The battery of a small survey boat goes in and out through the deck of each hull. This part edges the opening and carries the cover. Datum: deck crown at the opening's centre.

- Deck: 3 mm ASA, falling 1.5° to each side. The cut-out is 67 mm wide amidships and 245 mm long, with 9 mm corners; its long edges close in toward the bow by 1.45° each.
- Largest item to pass: a plate 51 × 218 mm.
- Cover: its pocket is 84 × 274 mm with 6 mm corners, and its underside rests 11 mm above the datum.
- Cover screws: six M4, at 37 mm either side and at −105, 0 and +105 mm lengthwise. They are undone often.
- Seal: foam 4 mm thick and 4.5 mm wide, to be squeezed by a third.
- IP67, with no leak path through the screw holes.
- 20 a year.

The frame has to follow a sloping, tapering cut-out underneath and offer a flat rectangle on top. Printing in PA12 gives both in one piece without a tool. The pores are sealed with epoxy as it is bonded in.

The top is 83.2 × 273.2 mm, 0.4 mm clear of the cover's pocket all round. Its underside follows the deck's slope and laps 8 mm onto it amidships and 14 mm at the ends. A spigot fills the cut-out, less 0.3 mm for glue, and reaches 7 mm below the datum.

The clear opening is 55 × 236 mm, so the plate passes with 2 mm each side. Round it runs a rebate 2.7 mm deep: the cover lands on the frame and leaves the 4 mm foam squeezed by a third, however hard the screws are turned. The screws run in brass inserts, which stand frequent opening. Their holes, 9 mm deep, are blind and lie outside the seal.

CAD program (CadQuery, mm):

```python
"""Hatch frame."""

import math
import cadquery as cq


def tan(degrees):
    return math.tan(math.radians(degrees))


BOND = 0.15  # glue line
WALL = 3
CAMBER = 1.5
TAPER = 1.45
COVER_W = 90
COVER_L = 280
COVER_R = 6
COVER_SKIRT = 3
COAMING_H = 11
COAMING_PLAY = 0.4
OPENING_W, OPENING_L, OPENING_R = 55, 236, 6
SEAL_W = 4.5
SEAL_ROOM = 2.7
COVER_SCREWS = [(x, y) for x in (-37, 37) for y in (-105, 0, 105)]
DECK_CUT = (67, 245, 9)  # width amidships, length, corner radius


def rounded(width, length, radius):
    return cq.Sketch().rect(width, length).vertices().fillet(radius)


def opening(size, inset, height):
    """The deck's cut-out, smaller by inset all round; its long edges run parallel to the hull's flat sides."""
    width, length, radius = size
    half = cq.Workplane("XY").box(width, 2 * length, 4 * height, centered=(False, True, True))
    return (
        cq.Workplane("XY")
        .placeSketch(rounded(width - 2 * inset, length - 2 * inset, radius - inset))
        .extrude(height)
        .rotate((0, 0, 0), (0, 0, 1), -TAPER)
        .intersect(half)
        .mirror("YZ", union=True)
    )


def vee_prism(z, angle, sign, length):
    """What lies above a deck (sign -1) or a bottom (sign 1) whose ridge is at z."""
    edge = z + sign * 80 * tan(angle)
    return (
        cq.Workplane("XZ")
        .polyline([(-80, edge), (0, z), (80, edge), (80, z + 60), (-80, z + 60)])
        .close()
        .extrude(length, both=True)
    )


width, length = (size - 2 * (COVER_SKIRT + COAMING_PLAY) for size in (COVER_W, COVER_L))
top = cq.Workplane("XY", origin=(0, 0, COAMING_H))
coaming = (
    cq.Workplane("XY", origin=(0, 0, -WALL))
    .placeSketch(rounded(width, length, COVER_R))
    .extrude(COAMING_H + WALL)
    .intersect(vee_prism(BOND / 2, CAMBER, -1, COVER_L))
    .union(opening(DECK_CUT, 2 * BOND, 8).translate((0, 0, -7)))  # spigot into the deck
    .copyWorkplane(top)
    .placeSketch(rounded(OPENING_W, OPENING_L, OPENING_R))
    .cutBlind(-2 * COAMING_H)
    .copyWorkplane(top)  # rebate of the gasket
    .placeSketch(rounded(OPENING_W + 2 * SEAL_W + 1, OPENING_L + 2 * SEAL_W + 1, OPENING_R + SEAL_W + 0.5))
    .cutBlind(-SEAL_ROOM)
    .copyWorkplane(top)
    .pushPoints(COVER_SCREWS)
    .hole(5, 9)
)

result = coaming
```
